In the nose of a pool robot a charging socket is screwed to an upright wall with a 12.3 mm hole. This part sits between that wall and the socket's flange, 15 mm across and 1.5 mm thick, and lines the space up to the outer cover. On the socket's axis the cover's inner face is about 12 mm ahead of the wall; it leans, so it is nearer above and farther below. Its opening is 20.4 mm across at the least. A rubber cap, 14.4 mm across, must pass in and out. The M12 socket's nut clamps the stack. Pool water, sun, 20,000 a year.

A plain round cup does it, injection moulded in ASA because it can be seen and stands in the sun. Its 2 mm floor has the same 12.3 mm hole as the wall and is clamped by the socket's flange, so it needs no fastening of its own.

Outside it is 20 mm across, in line with the opening, and narrows to 19.6 mm at the mouth. Inside it widens from 16.4 to 17 mm, which leaves at least 1 mm round the cap. At 11 mm long it ends about 1 mm short of the cover's inner face on the axis. Higher up, where the cover leans back, its rim passes through the opening with about 0.5 mm to spare and stands about 3 mm proud. Both walls taper toward the mouth or the floor as the mould needs, and no slide is required.

The model, in CadQuery:

```python
"""Nose cup."""

import cadquery as cq

NOSE_D = 20
NOSE_L = 11
NOSE_FLOOR = 2
PANEL_HOLE_D = 12.3


def turned(*points):
    """The solid of revolution of a profile (r, z) about z."""
    return cq.Workplane("XZ").polyline(points).close().revolve(360, (0, 0, 0), (0, 1, 0))


def make_nose_cup():
    r = NOSE_D / 2
    return turned(
        (PANEL_HOLE_D / 2, 0),
        (r, 0),
        (r - 0.2, NOSE_L),
        (r - 1.5, NOSE_L),
        (r - 1.8, NOSE_FLOOR),
        (PANEL_HOLE_D / 2, NOSE_FLOOR),
    )


result = make_nose_cup()
```
